This bracket holds up one end of a vehicle's dashboard. The dash is a steel sheet that lies on the flange of a plastic hood, and both need support from a vertical steel bulkhead behind them.

Datum: the point on the bulkhead's face where the underside of the hood flange meets it, on the bracket's centre line. From there the underside runs forward and falls by 2°. Two M6 screws come down through dash and flange on the centre line, 36 and 96 mm from the bulkhead, and reach 7.5 mm below the flange. A hand leaning on the dash's front edge, 121 mm from the bulkhead, presses with 200 N, and one bracket may take it all. There is free room 30 mm to each side and 80 mm down the bulkhead. Make 800 a year, for dry indoor use.

An angle does this job: one leg on the bulkhead, one under the flange. It is laser-cut from 6 mm S235, bent once with an 8 mm inside radius, and welded to the bulkhead.

The bend is 2° off square, so the upper leg lies flat under the hood. That leg reaches 111 mm forward, 15 mm past the outer screw. The M6 threads are cut straight into the plate; 6 mm gives a full diameter of thread, so no nuts have to be held under the hood.

At 50 mm wide the bracket keeps 5 mm clear of the room limit on each side. The hand's load bends it with at most 200 × 121 / 300 = 81 MPa, a third of the steel's yield. The leg on the bulkhead is 55 mm high, which gives long side welds against tipping.

The part in CadQuery (millimetres):

```python
"""Dash bracket, drawn in the vehicle's axes.

x runs across, y toward the vehicle's tail and the bulkhead, z up. The brief's datum lies at (0, 613, 1001.07).
"""

import math
import cadquery as cq

LEFT = (1, 0, 0)


def sin(a):
    return math.sin(math.radians(a))


def cos(a):
    return math.cos(math.radians(a))


def tan(a):
    return math.tan(math.radians(a))


def tilted(y, z, angle):
    """A plane through (0, y, z) that rises toward the tail."""
    return cq.Plane(origin=(0, y, z), xDir=LEFT, normal=(0, -sin(angle), cos(angle)))


PLATE = 12
BAY_FRONT = 625
WALL_Y = BAY_FRONT - PLATE
HOOD_WALL = 3.5
DASH_Y = 482
DASH_Z = 1000
DASH_SLOPE = 2
DASH = tilted(DASH_Y, DASH_Z, DASH_SLOPE)
DASH_BRACKET_W = 50
BRACKET_T = 6
BEND_R = 8  # inside radius
DASH_ROW = [(0, 65 - 60 / 2), (0, 65 + 60 / 2)]
DASH_TIP = 20

under = cq.Workplane(DASH).workplane(offset=-HOOD_WALL)
tip = under.plane.toWorldCoords((0, DASH_TIP, 0)).toTuple()[1:]
tip_below = under.plane.toWorldCoords((0, DASH_TIP, -BRACKET_T)).toTuple()[1:]
knee = (WALL_Y, tip[1] + (WALL_Y - tip[0]) * tan(DASH_SLOPE))
inner_knee = (
    WALL_Y - BRACKET_T,
    knee[1] - BRACKET_T * tan(DASH_SLOPE) - BRACKET_T / cos(DASH_SLOPE),
)
foot_z = knee[1] - 55

# The section of the bent sheet, in y, z
part = (
    cq.Workplane("YZ")
    .polyline([
        (WALL_Y, foot_z),
        knee,
        tip,
        tip_below,
        inner_knee,
        (WALL_Y - BRACKET_T, foot_z),
    ])
    .close()
    .extrude(DASH_BRACKET_W / 2, both=True)
)
part = part.edges(cq.selectors.NearestToPointSelector((0, *knee))).fillet(BEND_R + BRACKET_T)
part = part.edges(cq.selectors.NearestToPointSelector((0, *inner_knee))).fillet(BEND_R)

result = part.copyWorkplane(under).pushPoints(DASH_ROW).hole(6)
```
